- Board behind the work on a leaning sheet router. It supports the work, takes its screws and is cut into by the bit.
- Datum: the middle of its lower edge.
- Work in front: 2438 x 1219 mm, to be supported to its edges.
- Behind: two legs centred at 1063 mm to either side, drilled at heights 100, 550 and 1000; three cross timbers, drilled 550 mm to either side at heights 22, 460 and 1174.5. Their fixings are 5 mm screws with 10 mm heads, put in from the front.
- Work screws of 4 mm at (-1160, 60), (1160, 60), (-1160, 1160), (1160, 1160), (-372, 1118), (-372, 981) and (-383, 256).
- The bit cuts up to 2.5 mm into the face. It must never meet a screw.
- The cutting head presses with 29 N.
- It wears and gets replaced; 1,000 a year with new machines.

The bit decides the thickness. Screw heads must lie well below the 2.5 mm cut and still have wood under them. In 15 mm plywood I countersink to 20 mm across, so a 10 mm head comes to rest 5 mm deep. That leaves 2.5 mm above it and 7.75 mm of board below the cone.

Stiffness is enough. The widest span is about 700 mm, between the middle and upper cross timbers. There a 300 mm strip bends by about 0.4 mm under 29 N, taking 6 GPa for the plywood, and the work in front helps.

A whole sheet, trimmed to 2438 x 1219 mm, supports the work to its edges without a joint. Twelve 5.5 mm holes meet the legs and cross timbers. Seven 2.7 mm pilots take the work's screws. It stays unpainted, since the face gets cut.

CAD program (FreeCAD, mm):

```python
"""Backing. The origin is the middle of the board, not of its lower edge; y points up the board and z toward the work."""

import FreeCAD as App
import Part
from FreeCAD import Vector

SIDES = (-1, 1)
CLEAR = {3: 3.4, 4: 4.5, 5: 5.5, 6: 6.6}
SHEET_L = 2438
SHEET_H = 1219
BACKING_T = 15
BACKING_SCREW_V = (100, 550, 1000)
BACKING_SINK_D = 20  # the heads of the backing's screws lie 5 deep, and the bit cuts 2.5 into it at most
SHEET_SCREWS = [(-372, 1118), (-372, 981), (-383, 256), (-1160, 60), (1160, 60), (-1160, 1160), (1160, 1160)]
WOOD_T, WOOD_W = 38, 89
FOOT_X = 1101
LEG_X = FOOT_X - WOOD_T
TOP_V = SHEET_H - WOOD_W / 2
MIDDLE_V = 460
BEARER_SCREW_U = (-550, 550)
JOINT_SCREW_V = 22


def drill(shape, holes):
    for mouth, diameter, depth, sink in holes:
        shape = shape.cut(Part.makeCylinder(diameter / 2, depth, mouth - Vector(0, 0, depth)))
        if sink:
            sink_depth = (sink - diameter) / 2
            shape = shape.cut(Part.makeCone(diameter / 2, sink / 2, sink_depth, mouth - Vector(0, 0, sink_depth)))
    return shape


BACKING_SCREWS = [(s * LEG_X, v - SHEET_H / 2) for s in SIDES for v in BACKING_SCREW_V] + [(u, v - SHEET_H / 2) for u in BEARER_SCREW_U for v in (JOINT_SCREW_V, MIDDLE_V, TOP_V)]
BACKING_HOLES = [(Vector(x, y, BACKING_T / 2), CLEAR[5], BACKING_T, BACKING_SINK_D) for x, y in BACKING_SCREWS] + [
    (Vector(u, v - SHEET_H / 2, BACKING_T / 2), 2.7, BACKING_T, 0) for u, v in SHEET_SCREWS]

timber = Part.makeBox(SHEET_L, SHEET_H, BACKING_T, Vector(-SHEET_L / 2, -SHEET_H / 2, -BACKING_T / 2))

result = drill(timber, BACKING_HOLES)
Part.show(result)
```
